- Holds the side edge of a robot's front or rear shell to a corner upright. Eight in each robot, 2,400 a year, left and right, front and rear.
- Datum: the axis of a 5.5 mm hole through the upright, where it leaves the upright's flat outer face. The upright is 30 wide, centred on the axis. A driver reaches the hole from its other side, with a seat 21 behind the face. At the rear a 1 mm steel liner, with a 6.5 mm hole for the screw, lies on that face, and the datum is on the liner's outside.
- The shell is 3 mm ABS. Its inner side face lies 41 sideways from the axis, runs away from the upright and leans in by 3°. It starts 15 beyond the datum.
- Nothing may show on the shell's outside.
- Staff push or pull the dead robot by its shells: 100 N on one block, along the shell's side.
- Indoors; wiped with chlorine solution.

The shell may not be pierced, so the block is bonded to it and screwed to the upright. ABS bonds well to an ABS shell. The shape is a flat outline, so it is routed from 20 mm plate and drilled once.

The bonded face is 26 long, starts 2 mm inside the shell's edge and leans 3° with the wall. Its 26 × 20 mm carry 100 N at 0.2 MPa.

A pull acts 41 mm beside the screw and tries to lever the block off. Its heel therefore reaches 10 mm past the axis on the other side, and the screw sees 100 × 51 / 10 = 510 N. A 3.7 mm hole, 20 deep, takes a 4.8 x 38 tapping screw with 17 mm of thread in the plastic, or 16 at the rear, where the liner lies between.

The outline is symmetrical through its thickness, so the block can be turned over and one part fits all eight corners.

The part in OpenSCAD (millimetres):

```openscad
// Corner block. About the axis of its screw; it reaches from an upright to the side of a front or rear shell.

$fn = 96;

WIDTH = 560;
SEAM_Y = 215;  // the side shells meet the front and rear shells here
DRAFT = 3;
WALL = 3;
GLUE = 0.1;
PROFILE = 30;
CARGO_W = 440;
FRAME_Y = 200;
LINER_T = 1;
CORNER_T = 20;
PILOT = 3.7;  // for tapping screws 4.8
eps = 0.01;

FRAME_X = CARGO_W / 2 + LINER_T;  // inner faces of the uprights
UPRIGHT_X = FRAME_X + PROFILE / 2;

near = FRAME_Y - SEAM_Y - 2;
far = FRAME_Y - SEAM_Y - 28;
wall = [for (y = [far, near])
    [WIDTH / 2 - WALL - GLUE - UPRIGHT_X - (FRAME_Y - SEAM_Y - y) * tan(DRAFT), y]];

module block() {
    difference() {
        linear_extrude(height = CORNER_T, center = true)
            polygon(concat([[-10, 0], [-10, -26], [14, far]], wall, [[30, 0]]));
        rotate([90, 0, 0])
            translate([0, 0, -eps])
                cylinder(d = PILOT, h = 20 + eps);
    }
}

block();
```
